- Ties a lifting nut to the top of a pine beam, so that a lead screw can raise a small mill's gantry.
- Datum: screw's axis on the beam's top; x along the beam toward its middle (mm).
- The beam is 38 deep with the axis at mid-depth. It ends at x -16, and a stop pin begins at x 48.
- Screw: 7.95 over the crests, passing through.
- Nut: flange 22 across and 3.5 thick, four 3.5 holes on a 16 circle, body upward. It comes with M3 x 6 screws.
- At the top of travel, 14 mm remains between the beam and the frame above. The nut's flange and screw heads use 6.5 of it.
- Load: 225 N upward at the nut when the gantry is driven against both top stops.
- The beam's height changes with humidity; the nut must not loosen.
- Two a year.

The nut pulls upward, so the plate must hold down beside it. It lies wholly on the beam's top, with nothing clamped through the timber, so swelling cannot loosen it.

Four 3 mm wood screws in a 24 mm wide tail, at x 19 and 38, hold it down. The plate pries on its tail's end, so the pair at 19 takes up to 225 x 44 / 25 = 396 N. The plate bends most at the first pair: 225 x 19 / 22 = about 195 MPa, with 22 mm³ of section modulus left beside the countersinks. That is under S235's 235 MPa, so 3 mm of mild steel is enough while both sides share the force.

The same 3 mm takes M3 threads. The nut's screws reach 2.5 mm into them and stay clear of the timber.

The round end has a 12 mm radius, to support the whole flange, and a 9 mm hole clears the screw. The tail stops at x 44, 4 mm from the stop pin. Laser cutting gives the outline. Blackening alone hardly stops rust, so the plate is oiled after it.

CAD program (build123d, mm):

```python
"""Z nut plate."""

import math
from collections import namedtuple
from build123d import *

NUT_CIRCLE = 16
SCREW_WAY = 9
NUT_PLATE_W, NUT_PLATE_T, NUT_PLATE_TAIL = 24, 3, 44  # carries a Z nut on the rear beam's top
NUT_PLATE_FIXINGS = [(x, y) for x in (19, 38) for y in (-6, 6)]
SIDES = (1, -1)
HIGH = (Align.CENTER, Align.CENTER, Align.MAX)


def square(across, along=None):
    """The four corners of a hole pattern."""
    return [(i * across / 2, j * (along or across) / 2) for i in SIDES for j in SIDES]


def spread(places, points, z=0):
    """The points of a pattern on each of the places, z above it."""
    return [place * Pos(x, y, z) for place in places for x, y in points]


ORIGIN = [Pos(0, 0, 0)]
Z_NUT_HOLES = square(NUT_CIRCLE * math.sqrt(0.5))
Bore = namedtuple("Bore", "place d depth sink tap")
PITCHES = {3: 0.5, 4: 0.7, 5: 0.8}


def bores(places, d, depth, start=0, sink=0, tap=0):
    """Holes that begin start under each place."""
    return [Bore(place * Pos(0, 0, -start), d, depth, sink, tap) for place in places]


NUT_PLATE_HOLES = bores(spread(ORIGIN, NUT_PLATE_FIXINGS, NUT_PLATE_T), 3.2, NUT_PLATE_T, sink=6) + bores(spread(ORIGIN, Z_NUT_HOLES, NUT_PLATE_T), 3, NUT_PLATE_T, tap=NUT_PLATE_T)


def drill(holes):
    """Cuts the holes in the part that is being built."""
    kinds = {}
    for hole in holes:
        kinds.setdefault(hole[1:], []).append(hole.place)
    for (d, depth, sink, tap), places in kinds.items():
        with Locations(*places):
            Cylinder(d / 2, tap or depth, align=HIGH, mode=Mode.SUBTRACT)
            if 0 < tap < depth:
                Cylinder((d - PITCHES[d]) / 2, depth, align=HIGH, mode=Mode.SUBTRACT)
            if sink:
                Cone(d / 2, sink / 2, (sink - d) / 2, align=HIGH, mode=Mode.SUBTRACT)


with BuildPart() as part:
    with BuildSketch() as sketch:
        Circle(NUT_PLATE_W / 2)
        Rectangle(NUT_PLATE_TAIL, NUT_PLATE_W, align=(Align.MIN, Align.CENTER))
        fillet(sketch.vertices().group_by(Axis.X)[-1], 2)
        Circle(SCREW_WAY / 2, mode=Mode.SUBTRACT)
    extrude(amount=NUT_PLATE_T)
    drill(NUT_PLATE_HOLES)

result = part.part
```
